- One of two upright guides for the padded plate that holds tube tops in a lab mixer. The plate slides on it, is clamped to it, and is lifted over its top to swing aside.
- Datum: centre of the post's foot, z up.
- Foot: stands in a round seat, 20.2 mm across and 2 mm deep, in a steel base. An M10 screw comes up through the base and reaches z = 22.
- Plate: two plastic liners with a 20.4 mm bore. A clamp screw presses sideways anywhere up to z = 272: at 227 with 75 mm tubes in the rack, and lower with shorter ones.
- When raised to swing, the plate's lowest point is at z = 304, less up to 4 mm of droop.
- The housing's roof is at z = 64, with a 24 mm hole for the post.
- Load: a 150 N push at the top, from any side.
- Wiped with detergent and 70% ethanol.
- 600 a year.

The clamp needs a straight post to 272 mm, and the swinging plate must miss it at 304. A length of 296 mm leaves 8 mm of clearance, half of it for droop. A 3 mm chamfer on top helps the liner find the post again.

I turn it from 20 mm bright bar, whose surface already suits the liners. Stainless 303 cuts freely and needs no coating that the clamp would scratch.

The foot has an M10 thread 26 mm deep, for a screw that reaches 22. To hold the post while that screw is tightened, a 5 mm cross hole takes a bar at 50 mm, hidden under the housing's roof. This is the weakest section: 150 N x 246 mm = 37 N m. With the push along the hole, the stress is 37,000 x 10 / 4,520 = 82 MPa, which 303 carries easily.

The model, in OpenSCAD:

```openscad
// Front post.

$fn = 96;

PITCH = 1.5;  // of the M10 thread
POST_D = 20;
POST_CHAMFER = 3;
FRONT_POST_L = 296;
POST_SCREW = 10;
POST_THREAD = 26;
TOMMY_D = 5;  // cross hole to hold a post by
TOMMY_Z = 50;
eps = 0.01;

function drill_depth(depth) = depth + 3 * PITCH;

// A threaded hole from z = 0 upward that ends in the drill's point; depth is that of the thread.
module blind_hole(d, depth) {
    r = (d - PITCH) / 2;
    full = drill_depth(depth);
    rotate_extrude()
        polygon([
            [0, -eps], [d / 2, -eps],
            [d / 2, depth], [r, depth],
            [r, full], [0, full + r / tan(59)]
        ]);
}

module post(length) {
    r = POST_D / 2;
    difference() {
        rotate_extrude()
            polygon([
                [0, 0], [r, 0],
                [r, length - POST_CHAMFER], [r - POST_CHAMFER, length],
                [0, length]
            ]);
        blind_hole(POST_SCREW, POST_THREAD);
        translate([0, 0, TOMMY_Z])
            rotate([90, 0, 0])
                cylinder(d = TOMMY_D, h = POST_D + 2, center = true);
    }
}

post(FRONT_POST_L);
```
